- Connects a gearmotor's shaft to a plate holder that users pull out by hand.
- Datum: the holder's end edge in the running position, on the axis; distances run toward the motor.
- Holder's stub: 7.9 mm across, ends at 7 mm, with a tapered slot across its tip. A 3 mm steel cross pin in this part must lie at 4.5 mm to drive it.
- To release, the holder moves 6.5 mm away and must then be free to lift.
- Motor shaft: 6 mm, tip at 12.7 mm, with a flat 2.5 mm from its centre over the first 12 mm.
- Housing wall: outer face at about 21 mm, with a 16 mm hole. Motor bracket at 23.7 mm.
- Position along the shaft is set at assembly, from outside the housing.
- Loads: up to 0.9 N m, when a plate is changed with the motor off; 9 N radial, 10 N axial.
- 1,000 a year.

The release stroke fixes where the mouth starts. After 6.5 mm the stub's tip is at 0.5 mm, so a mouth edge at 1 mm leaves it free to lift.

The part is turned from 14 mm aluminium, which passes the housing's hole with 1 mm all round. It is 21.5 mm long and ends 1.2 mm short of the bracket. The mouth is 8.03 mm across and 7 mm deep, a close fit on the stub. The 6.03 mm bore behind it grips nearly 10 mm of shaft.

The pin crosses 3.5 mm inside the mouth edge, in a 2.98 mm hole for a press fit. Walls of 3 mm carry it: 0.9 N m over an 11 mm arm is 82 N a side, or about 9 MPa. An M4 set screw 16.5 mm from the mouth bears on the shaft's flat. It lies outside the housing wall, so the coupling can be slid into place and locked last. Chamfers lead in both shaft and stub.

The model, in build123d:

```python
"""Coupling. Z starts at its mouth edge, 1 mm from the holder's end edge, and runs toward the motor."""

from build123d import *

CHAMFER = 0.5
PIN_AT = 4.5
COUPLING_D, COUPLING_L, COUPLING_GAP = 14, 21.5, 1
COUPLING_BORE, MOUTH_D, MOUTH_L, PIN_HOLE, SET_SCREW_D, SET_SCREW_AT = 6.03, 8.03, 7, 2.98, 4, 16.5
UP = (Align.CENTER, Align.CENTER, Align.MIN)


def rod(d, z0, z1, mode=Mode.ADD):
    with Locations((0, 0, z0)):
        return Cylinder(d / 2, z1 - z0, align=UP, mode=mode)


def rim(part, d, z):
    return [e for e in part.edges().filter_by(GeomType.CIRCLE) if abs(e.radius - d / 2) < 0.01 and abs(e.arc_center.Z - z) < 0.01]


with BuildPart() as coupling:
    rod(COUPLING_D, 0, COUPLING_L)
    Hole(COUPLING_BORE / 2)
    rod(MOUTH_D, 0, MOUTH_L, Mode.SUBTRACT)
    chamfer(rim(coupling, COUPLING_D, 0) + rim(coupling, MOUTH_D, 0) + rim(coupling, COUPLING_D, COUPLING_L) + rim(coupling, COUPLING_BORE, COUPLING_L), CHAMFER)
    with Locations(Plane.XZ), Locations((0, PIN_AT - COUPLING_GAP)):
        Hole(PIN_HOLE / 2)
    with Locations(Plane.XZ), Locations((0, SET_SCREW_AT)):
        Cylinder(SET_SCREW_D / 2, COUPLING_D, align=UP, mode=Mode.SUBTRACT)

result = coupling.part
```
